Behind the plug-in cards of each cabinet tier sits a circuit board with live 230/400 V pins. We need a barrier in front of it that also stops cooling air from leaking out of the card space.

Datum: tier's centreline and underside. The side walls' inner faces are at x = ±162.5. Their flanges, 1.5 mm thick at z = 0 and 143.5, leave 288 mm free between them. On the upper flanges lie bars of the same width, 10 mm high, and on those the next tier, at z = 155; close the gap between the bars too.

Six sockets, 9.4 x 102 mm, pass through at x = -115.7, -64.9, -14.1, 36.7, 87.5 and 138.3, centred at z = 72.5. Six round posts of 4.2 mm pass at x = -90.3, 11.3 and 112.9, z = 12.5 and 132.5. The barrier rests against shelf lips; from those to the pins there is 5.5 mm. There is no load but air and a stray finger. Make 1,000 a year.

Live pins a few millimetres away rule out metal. The barrier is a 1 mm sheet of flame-retardant polycarbonate, which leaves 4.5 mm to the pins. It is flat, so a router with a 1 mm cutter gives the whole shape without a die. A laser would char the edges, and char conducts. The cutter leaves 0.5 mm radii in the outline's four inner corners, which clear the flanges' edges by 0.2 mm.

The outline joins two rectangles. One, 324.4 x 141.4 mm, fills the space between walls and flanges. The other, 287.4 x 154.4 mm, passes between the flanges and closes the gap to the next tier. Both have 0.3 mm of play all round, so the sheet drops in without trimming and little air gets past.

The socket openings are 10.6 x 103.2 mm, 0.6 mm clear on each side, so the sockets never decide where the sheet sits. That is left to the six posts, in 4.5 mm holes with only 0.15 mm of play a side. Transfer tape on both shelf lips, lower and upper, holds the sheet, and must do so for good: the board's pins stay 4.5 mm behind it, so nothing clamps it. With tape on the lower lip alone, air or a finger could push the upper edge back onto the pins. The sheet must be pressed onto both lips before the board goes on; afterwards the board is in the way.

The part in OpenSCAD (millimetres):

```openscad
// Bulkhead. It covers the bus board's live pins and keeps the air in the cage. Origin: its front, at the tier's underside.

$fn = 96;

WIDTH = 328;
SHEET = 1.5;
CLEAR_M4 = 4.5;  // ISO 273 medium
TIER_H = 155;
BAND_H = 10;
PANEL_H = TIER_H - BAND_H;
MID_Z = PANEL_H / 2;
FLANGE = 20;
SLOTS = 6;
SLOT_PITCH = 50.8;
SLOT_X = [for (k = [0 : SLOTS - 1]) (k - (SLOTS - 1) / 2) * SLOT_PITCH];
CARD_X = 10.5;
CARD_T = 1.6;
CARD_MID = CARD_X + CARD_T / 2;
SOCKET_W = 9.4;
SOCKET_L = 102;
GAP_X = [for (x = SLOT_X) x + CARD_MID - SLOT_PITCH / 2];  // the free strip to the left of each socket
BULKHEAD_T = 1;
BULKHEAD_PLAY = 0.3;
BUS_SCREW_X = [for (i = [1 : 2 : SLOTS - 1]) GAP_X[i]];  // one column between each pair of sockets
BUS_SCREW_Z = 60;

play = 2 * BULKHEAD_PLAY;

module rounded_rectangle(w, h, r) {
    offset(r = r)
        square([w - 2 * r, h - 2 * r], center = true);
}

module bulkhead_profile() {
    difference() {
        union() {
            translate([0, TIER_H / 2])
                rounded_rectangle(WIDTH - 2 * FLANGE - play, TIER_H - play, 1);
            translate([0, MID_Z])
                rounded_rectangle(WIDTH - 2 * SHEET - play, PANEL_H - 2 * SHEET - play, SHEET);
        }
        translate([0, MID_Z]) {
            for (x = SLOT_X)
                translate([x + CARD_MID, 0])
                    rounded_rectangle(SOCKET_W + 2 * play, SOCKET_L + 2 * play, 1);
            for (x = BUS_SCREW_X, z = [-BUS_SCREW_Z, BUS_SCREW_Z])
                translate([x, z])
                    circle(d = CLEAR_M4);  // the standoffs locate it
        }
    }
}

module bulkhead() {
    translate([0, BULKHEAD_T, 0])
        rotate([90, 0, 0])
            linear_extrude(height = BULKHEAD_T)
                bulkhead_profile();
}

bulkhead();
```
